Three struts slide up and down through the top of a gauge, in a space people may reach into. Each needs a piece on its upper end that a gloved hand can hold.

It must also stop the strut from sliding out through its drive.

- Strut: 15 x 10 mm. Its end face, 13 x 8 mm inside a chamfer, has an M4 thread, 14 mm deep, in its centre.
- Stop: pushed by at most 33 N, the part lands on a plastic guide. The guide's opening is 15.5 x 10.5 mm, widened to 12 mm over the middle 9 mm of its long sides.
- The strut moves at up to 500 mm/s, so a knock on a hand should be soft.
- Easily seen; resistant to coolant mist.
- Removable with a hand tool.
- 600 a year.

Because the part can strike a hand, I make it from orange TPU and give it a round body, 37 mm in diameter. That size also suits a glove. The TPU must be a polyether grade, because water-based coolant breaks down the polyester ones.

Its foot is 21 mm across. The guide's opening measures 18.7 mm over its diagonal, so the foot cannot enter it. It lands on about 170 mm², which at 33 N gives 0.2 MPa.

An M4 screw holds the knob through a 5 mm floor. A 16 mm screw then reaches 11 mm into the strut. TPU creeps under the screw's head, so preload alone won't keep it tight: it goes in with medium-strength threadlocker, which a hand key still undoes. The hollow above is open at the top for the key and keeps the screw's head 32 mm below the rim.

The moulding parts at its equator, and the hollow widens upward to release its core. The wall is still about 7 mm thick at the equator. That means slow cooling and possible sink marks, which I accept on a soft grip.

CAD program (CadQuery, mm):

```python
"""Knob."""

import math
import cadquery as cq

KNOB_D, KNOB_NECK, KNOB_DROP, KNOB_TOP = 37, 23, 28, 13

KNOB_FLOOR = 5 - KNOB_DROP

r, neck = KNOB_D / 2, KNOB_NECK / 2

outer = (
    cq.Workplane("XZ")
    .moveTo(0, -KNOB_DROP)
    .lineTo(neck - 1, -KNOB_DROP)
    .lineTo(neck, -math.sqrt(r * r - neck * neck))
    .threePointArc((r, 0), (math.sqrt(r * r - KNOB_TOP ** 2), KNOB_TOP))
    .lineTo(0, KNOB_TOP)
    .close()
    .revolve(360, (0, 0, 0), (0, 1, 0))
)

room = (
    cq.Workplane("XZ")
    .polyline([
        (0, -KNOB_DROP), (2.2, -KNOB_DROP), (2.3, KNOB_FLOOR), (5.5, KNOB_FLOOR),
        (6, -14), (11.2, -3), (11.9, KNOB_TOP), (0, KNOB_TOP),
    ])
    .close()
    .revolve(360, (0, 0, 0), (0, 1, 0))
)

result = outer.cut(room)
```
